A tie rod in a spinning drone has to pull on the top face of a lithium pouch cell. Design the piece between them.

Take the middle of the cell's top face as datum, with x along the cell and z out of the face.

- The foil is flat for 7.8 mm to each side in y. Tape begins at x = -12.5 and must not be glued to.
- The rod is carbon, 0.8 mm thick. Its axis passes through (-9.6, 0.4, 2.15) and leaves towards (0.06, 0.98, 0.19).
- It pulls with up to 5 N, and the foil must not be peeled.
- The piece is fitted to the rod first; the cell then slides in under it.
- Indoor use, ten pieces a year.

The pull runs almost along the foil but 2 mm above it, so it tries to tip the piece: 5 N × 2.15 mm is about 11 N·mm. I therefore make the sole long in the direction of the pull, 11 × 8 mm with round ends and 0.8 mm thick. It ends 0.3 mm short of the tape and 0.1 mm inside the flat of the foil, so there is no room for a longer one on that side.

A 4.4 mm knob and a tapered boss hold 5 mm of the rod in a drilled 0.9 mm bore. Under the boss a 2 mm web runs along the sole and spreads the load; without it the thin sole would bend at the knob and lift the foil there.

The underside is one plane, so the cell slides in freely before glue is wicked under. Powder-printed PA12 suits the few pieces needed. Long runs at top speed have to show whether the foil stays down.

The model, in CadQuery:

```python
"""Far pad. A long sole, with a web under the boss that spreads the tie's pull over it.

The origin is the middle of the sole's underside, at (-8.2, 2.2, 0.05) from the middle of the cell's top face; the axes run the same way.
"""

import math

import cadquery as cq


def frame(point, x, y, z):
    """A place turned about its own x, then y, then z."""
    origin = (0, 0, 0)
    return (
        cq.Location(point)
        * cq.Location(origin, (1, 0, 0), x)
        * cq.Location(origin, (0, 1, 0), y)
        * cq.Location(origin, (0, 0, 1), z)
    )


GLUE = 0.05  # bond line
LEFT_CELL = frame((-52.1, -0.8, 43.2), -20, 20, -53.5)
REAR_CELL = frame((6.3, 44.6, 29.2), 2, 26, 29)
ROD_STEP = 0.1
SOCKET_D, SOCKET_LEAD, DRILL_POINT = 0.9, 0.3, 0.27  # every socket is a drilled bore, closed all round the rod
BOSS_TIP_D, BOSS_ROOT_D = 2.4, 2.8
CELL_L = 35
CELL_T = 5
CELL_TAPE = 5
CELL_FACE = CELL_T / 2 + GLUE
PAD_D = 8
PAD_T = 0.8
FAR_PAD_L, FAR_KNOB_D, FAR_WEB, TAPE_MARGIN = 11, 4.4, 2, 0.3  # the far pad's sole lies wholly on the pouch, this far from the tape
FAR_PAD = LEFT_CELL * cq.Location((CELL_TAPE - CELL_L / 2 + TAPE_MARGIN + PAD_D / 2, 2.2, CELL_FACE))
FAR_KNOB = cq.Vector(-1.4, -1.8, 2.1)
CRADLE_KNOB = (-15.2, -1.5, -4.8)

# The cell tie runs from the board cradle to this pad; each end stops short of its knob
CRADLE_STOP, PAD_STOP = 1.4, 0.5
BOSS_L = 5.5

# The tie's line and its cut length, in the pad's frame
cradle_end = cq.Vector((FAR_PAD.inverse * REAR_CELL * cq.Location(CRADLE_KNOB)).toTuple()[0])
tie = cradle_end - FAR_KNOB
out = tie.normalized()
length = ROD_STEP * round((tie.Length - CRADLE_STOP - PAD_STOP) / ROD_STEP)
depth = BOSS_L - (tie.Length - CRADLE_STOP - length) + GLUE

mouth = cq.Plane(origin=FAR_KNOB + out * BOSS_L, normal=out)
web_end = FAR_KNOB + out * (BOSS_L - BOSS_TIP_D / 2)

sole = (
    cq.Workplane("XY")
    .slot2D(FAR_PAD_L, PAD_D, 90)
    .extrude(PAD_T)
    .faces(">Z")
    .edges()
    .fillet(PAD_T / 3)
)

run_x, run_y = web_end.x - FAR_KNOB.x, web_end.y - FAR_KNOB.y
web = (
    cq.Workplane("XY")
    .center((FAR_KNOB.x + web_end.x) / 2, (FAR_KNOB.y + web_end.y) / 2)
    .slot2D(math.hypot(run_x, run_y) + FAR_WEB, FAR_WEB, math.degrees(math.atan2(run_y, run_x)))
    .extrude(FAR_KNOB.z + PAD_T / 2)
)

knob = cq.Workplane("XY").sphere(FAR_KNOB_D / 2).translate(FAR_KNOB)
boss = cq.Workplane(obj=cq.Solid.makeCone(BOSS_ROOT_D / 2, BOSS_TIP_D / 2, BOSS_L, pnt=FAR_KNOB, dir=out))

# A drilled hole with its point and its lead-in
r = SOCKET_D / 2
socket = (
    cq.Workplane("XZ")
    .polyline([
        (0, 1),
        (0, -depth - DRILL_POINT),
        (r, -depth),
        (r, -SOCKET_LEAD),
        (r + SOCKET_LEAD, 0),
        (r + SOCKET_LEAD, 1),
    ])
    .close()
    .revolve(360, (0, 0), (0, 1))
)

above = cq.Workplane("XY").box(40, 40, 20, centered=(True, True, False))

result = (
    sole.union(web)
    .union(knob)
    .union(boss)
    .intersect(above)  # the face that is glued to the cell
    .cut(cq.Workplane(obj=socket.val().moved(cq.Location(mouth))))
)
```
